Seal the plastic cap of a robot joint against wiping and splashed saline. Behind it are a drive board and encoders.

The joint's aluminium housing is a barrel, Ø118 outside and Ø109 inside, cut off by a plane that slants 17° from square. That slanted face is your seat. The cap's ledge lies parallel to it and covers everything outside Ø114, measured square to the barrel's axis. The cap's screws pull it onto metal stops, so the gap between seat and ledge, square to both, is always 1.34 mm whatever the torque. Light plastic must not be bowed by the seal.

The cap comes off for service. Each robot has three such joints, which makes 180 seals a year.

A fixed gap and a light cap call for something soft. Closed-cell foam keeps water out and presses back only gently. At 2 mm thick it is squeezed to 1.34, by a third.

The slanted cut turns the round barrel into an ellipse, so a round ring would hang over the edge. The gasket is cut as an ellipse whose long axis is longer by 1 / cos 17°: 123.0 × 117.6 mm outside.

It is 3 mm wide across the short axis. The outer edge stays 0.2 mm inside the barrel's, so the foam does not show or catch the cap. The inner edge stays 1.3 mm clear of the hollow. The cap's ledge presses the outer 1.8 mm, and the rest gives width for handling and adhesive.

Laser cutting from flat sheet needs no die.

The model, in OpenSCAD:

```openscad
// Large cap gasket, drawn flat and unsqueezed: z = 0 is the face that lies on the slanted seat, and the long axis runs along x.

$fn = 360;

cap_slant = 17;
cap_gasket_t = 2;
cap_gasket_w = 3;
d = 118;  // the barrel's diameter

r = d / 2 - 0.2;

module slanted_section(r) {
    scale([1 / cos(cap_slant), 1])
        circle(r);
}

module gasket() {
    linear_extrude(cap_gasket_t)
        difference() {
            slanted_section(r);
            slanted_section(r - cap_gasket_w);
        }
}

gasket();
```
